Design the upper plate of a racing quadcopter's body; it clamps the arms and carries the battery. Origin amid the motors, y aft, in mm: M3 screws pass at (±33.7, ±50.5), (±29.3, ±64.9), (±26, −86) and (±13.5, 79), 2.2 mm wall screws at (±21.7, 7), and screw heads 5.5 across stand up at (±15.8, ±52.9). Rubber balls with 6.5 necks sit at (±20, −98) and (±10, −62.5). A 19 wide camera hangs through the nose ahead of y = −74. The pack, 34 wide, is strapped at y = −1.5 by a 15 × 1.2 strap. An XT60 plug, 15.6 × 8.1, passes at y = −48, a 6.35 antenna thread at y = 53, a board tab 8 × 1.6 at y = 86 and two aerials at (±12, 92). Once the plug is through, a split rubber grommet, made for a 17 × 9.5 hole in 1.5 sheet, goes round its lead. At y = 78.5 a fingertip presses a button 2.6 across, whose top stands 1.2 above the arms. In a fall each arm lifts its outer screws with 1,340 N. Yearly need: 2,000.

The deck has many openings but no height, so it is routed from 1.5 mm carbon-fibre epoxy laminate. It is stiff for its weight and needs no mould.

The inner arm screws' heads enter 6 mm holes with 0.25 mm all round. They centre the deck before its own screws go in. A notch 25 mm wide opens the nose and leaves 3 mm on each side of the camera.

The strap's slots are 19 × 2.5 mm and lie at the pack's sides, so the strap pulls straight down. The plug's window is 17 × 9.5 mm, which lets the XT60 through with its lead attached. It then takes the grommet, which keeps the lead off the edge of the carbon: that conducts, and could chafe through to a short. The antenna hole is 6.5 mm, and the finger window 13 × 8 mm. The button ends 0.3 mm below the deck's top, so the fingertip presses it without passing through. The aerial slots run 14 mm fore and aft.

Two windows of 14 × 20 mm save weight under the pack. The deck's strength under the arms' lift is to be tested in the built frame.

The part in CadQuery (millimetres):

```python
"""Top deck."""

import math
import cadquery as cq

MOTOR_X, MOTOR_Y = 98, 78
ARM_SWEEP = 17
ROTORS = [("front right", -1, -1, 1, -39, 13, -57), ("front left", 1, -1, -1, 48, 19, -96),
          ("rear left", 1, 1, 1, -48, 56, -97), ("rear right", -1, 1, -1, 68, 48, -107)]
PLATE_T = 1.5
M3_HOLE = 3.2
SMALL_SCREW_HOLE = 2.4
ROOT_U, ROOT_W, INNER_U = -69.5, 7.5, -86
ROOT_SCREWS = [(ROOT_U, -ROOT_W), (ROOT_U, ROOT_W), (INNER_U, 0)]
PILOT_HOLE = 6  # the inner screw holds its arm without the deck, and its head pilots the deck
BODY_HALF, WAIST_Y = 25, 38.5
SLEEVE_R = 4.2
NOSE_Y, NOSE_HALF = -104.5, 30
TAIL_HALF = 17.5
DECK_TAIL_Y = 108
NOSE_POST, TAIL_POST = (26, -86), (13.5, 79)
WALL_SCREW = (21.7, 7)
STRAP_W, STRAP_T, STRAP_Y = 15, 1.2, -1.5
SLOT_W = 2.5
LEAD_Y, LEAD_WINDOW = -48, (17, 9.5)  # passes an XT60 plug
ANTENNA_Y, SMA_HOLE = 53, 6.5  # RP-SMA bulkhead, 1/4-36
AERIAL = (12, 92)
TAIL_BOARD_Y, TAIL_BOARD, TAIL_TAB, TAIL_PLAY = 86, (20, 1.6), 8, 0.4
BUTTON_Y, BUTTON_WINDOW = 78.5, (13, 8)  # a finger sets the video channel here
DAMPERS = [(20, -98), (10, -62.5)]
DAMPER_HOLE = 6.5
BATTERY = (34, 75, 26)


def polar(radius, angle):
    return radius * math.cos(math.radians(angle)), radius * math.sin(math.radians(angle))


def on_body(u, w):
    """A point of the rear left arm, in the body's x and y."""
    c, s = polar(1, ARM_SWEEP)
    return MOTOR_X + u * c - w * s, MOTOR_Y + u * s + w * c


def both_sides(*points):
    return [(side * x, y) for x, y in points for side in (-1, 1)]


def four_corners(*points):
    return [(side * x, end * y) for _, side, end, *_ in ROTORS for x, y in points]


def outline(corners):
    """A sketch through corners (x, y, radius)."""
    points = [(x, y) for x, y, _ in corners]
    sketch = cq.Sketch().polygon(points + points[:1])
    for x, y, radius in corners:
        sketch = sketch.vertices(cq.selectors.NearestToPointSelector((x, y, 0))).fillet(radius).reset()
    return sketch


def about_y(half):
    """The corners of an outline whose +x half is given."""
    return half + [(-x, y, radius) for x, y, radius in reversed(half)]


def to_front(corners):
    return [(x, -y, radius) for x, y, radius in reversed(corners)]


def window(width, height, radius, y):
    return (
        cq.Workplane("XY", origin=(0, y, 0))
        .rect(width, height)
        .extrude(PLATE_T)
        .edges("|Z")
        .fillet(radius)
    )


OUTER_POSTS, INNER_POSTS = four_corners(*[on_body(*p) for p in ROOT_SCREWS[:2]]), four_corners(on_body(*ROOT_SCREWS[2]))
BODY_POSTS = both_sides(NOSE_POST, TAIL_POST)
FLARE = [(BODY_HALF, WAIST_Y, 3), (*on_body(ROOT_U + SLEEVE_R, -ROOT_W - 3), 4)]
ROOT_CORNER = (*on_body(ROOT_U + SLEEVE_R, ROOT_W + SLEEVE_R), 4)
NOSE_EDGE = [(22, NOSE_Y, 3), (NOSE_HALF, -97, 3), (NOSE_HALF, -77, 6)]
BODY_EDGE = [*to_front(FLARE), *FLARE, ROOT_CORNER, (TAIL_HALF, 76, 3)]

notch = [(12.5, -72.5, 3), (12.5, NOSE_Y, 2)]
tail = [(TAIL_HALF, DECK_TAIL_Y - 5, 3), (TAIL_HALF - 6, DECK_TAIL_Y, 3)]
deck = (
    cq.Workplane("XY")
    .placeSketch(outline(about_y([*notch, *NOSE_EDGE, *BODY_EDGE, *tail])))
    .extrude(PLATE_T)
    .faces(">Z")
    .workplane(origin=(0, 0, 0))
)
for x, y, length in ((BATTERY[0] / 2 + STRAP_T / 2, STRAP_Y, STRAP_W + 4), (16.5, 28, 29), (15.5, -23, 17), (AERIAL[0], AERIAL[1] + 3, 14)):
    deck = deck.pushPoints(both_sides((x, y))).slot2D(length, SLOT_W, 90).cutBlind(-PLATE_T)
for y in (-20, 22):  # lightening windows
    deck = deck.cut(window(14, 20, 4, y))
deck = deck.cut(window(*LEAD_WINDOW, 2, LEAD_Y))
deck = deck.cut(window(*BUTTON_WINDOW, 3, BUTTON_Y))

tail_slot_w = TAIL_BOARD[1] + TAIL_PLAY
deck = (
    deck.pushPoints([(0, TAIL_BOARD_Y)])
    .slot2D(TAIL_TAB + 0.2 + tail_slot_w, tail_slot_w)
    .cutBlind(-PLATE_T)
    .pushPoints(OUTER_POSTS + BODY_POSTS)
    .hole(M3_HOLE)
    .pushPoints(INNER_POSTS)
    .hole(PILOT_HOLE)
    .pushPoints(both_sides(WALL_SCREW))
    .hole(SMALL_SCREW_HOLE)
    .pushPoints(both_sides(*DAMPERS))
    .hole(DAMPER_HOLE)
    .pushPoints([(0, ANTENNA_Y)])
    .hole(SMA_HOLE)
)

result = deck
```
